This is the pressure barrel of a rodless air cylinder whose piston drags an outer slider by magnets through the barrel's wall.

- Piston: 50.6 mm long over its bumpers, for a 15 mm bore, travel 240 mm, up to 1 mm more but never less.
- Piston seal: 15.45 mm across on its groove before it enters the bore, which it does from one end.
- End covers: a spigot at each end, M15.9 x 0.5, reaches 5 mm in from the barrel's end face. The cover seats on that face and is tightened to 4 N m.
- Both covers' air ports must line up when tight.
- Slider: its plastic bearings have a 16.8 mm bore and run outside at up to 500 mm/s.
- The magnets' field must cross the wall with little loss or drag.
- Proof pressure 1.05 MPa; greased once for life.
- 20,000 a year.

The length follows from what lies inside: 50.6 mm of piston, two 5 mm spigots and 240.4 mm of travel make 301 mm. The extra 0.4 mm protects the minimum stroke.

Drawn stainless 304 passes the field and, being a poor conductor, causes little eddy drag. It is bright annealed, since cold drawing leaves it slightly magnetic. The outside is ground to 16.6 mm, 0.1 mm clear of the bearings all round, which leaves a 0.8 mm wall.

The ends are turned. Each thread is 5.5 mm long, and its crests lie at 15.5 mm, just outside the seal on its groove. Behind it a 15 degree ramp squeezes the seal gently into the bore. The thread leaves 0.35 mm of wall, where proof pressure causes 1.05 x 7.95 / 0.35 = 24 MPa. Tightening the cover loads it more: at a friction of 0.15, 4 N m pulls with about 1.5 kN, which presses the wall lengthwise with 1500 / (pi x 16.25 x 0.35) = 84 MPa, and the thread's flanks also spread it, which makes about 130 MPa in all. Even the sum of both, about 154 MPa, stays below the 205 MPa at which annealed 304 may yield. Only a 0.1 mm chamfer breaks the outer edge, because the end face is the cover's seat. The two threads are cut timed to each other, to bring the ports into line.

CAD program (CadQuery, mm):

```python
"""Tube. At each end, from the bore outward: ramp, counterbore, thread, and the face on which the cover seats."""

from math import radians, tan
import cadquery as cq

STROKE = 240
OVERTRAVEL = 0.4  # the stroke may be up to 1 longer, but never shorter
BORE = 15
MAGNETS = 4  # in each stack
MAGNET_T, YOKE_T = 3.5, 2
STACK_PITCH = MAGNET_T + YOKE_T
STACK_L = MAGNETS * STACK_PITCH + YOKE_T
PISTON_L = 11.3
BUMPER_T = 2
SPIGOT_D = 15.9
SPIGOT_L = 5
TUBE_D = 16.6
PISTON_REACH = STACK_L / 2 + PISTON_L + BUMPER_T
TUBE_L = STROKE + OVERTRAVEL + 2 * (PISTON_REACH + SPIGOT_L)
TUBE_THREAD_L, TUBE_EDGE = 5.5, 0.1  # the 0.35 of wall behind the thread bears about 130 MPa with the cover tight
COUNTERBORE_D, COUNTERBORE_L = 15.5, 6.5  # the thread's crests, wider than the seal on its groove
RAMP_ANGLE = 15  # leads the seal from the counterbore into the bore
RAMP_L = (COUNTERBORE_D - BORE) / 2 / tan(radians(RAMP_ANGLE))


def half_section(*points):
    """The sketch of a round piece: (radius, z) points in the XZ plane."""
    return cq.Workplane("XZ").polyline(points).close()


def both_ends(points):
    """The points of one end, followed by their mirror image at the other."""
    return [*points, *((r, -z) for r, z in reversed(points))]


end, thread_r, crest_r = TUBE_L / 2, SPIGOT_D / 2, COUNTERBORE_D / 2
tube = half_section(*both_ends([
    (BORE / 2, end - COUNTERBORE_L - RAMP_L), (crest_r, end - COUNTERBORE_L),
    (crest_r, end - TUBE_THREAD_L), (thread_r, end - TUBE_THREAD_L), (thread_r, end),
    (TUBE_D / 2 - TUBE_EDGE, end), (TUBE_D / 2, end - TUBE_EDGE),
])).revolve(360, (0, 0, 0), (0, 1, 0))

result = tube
```
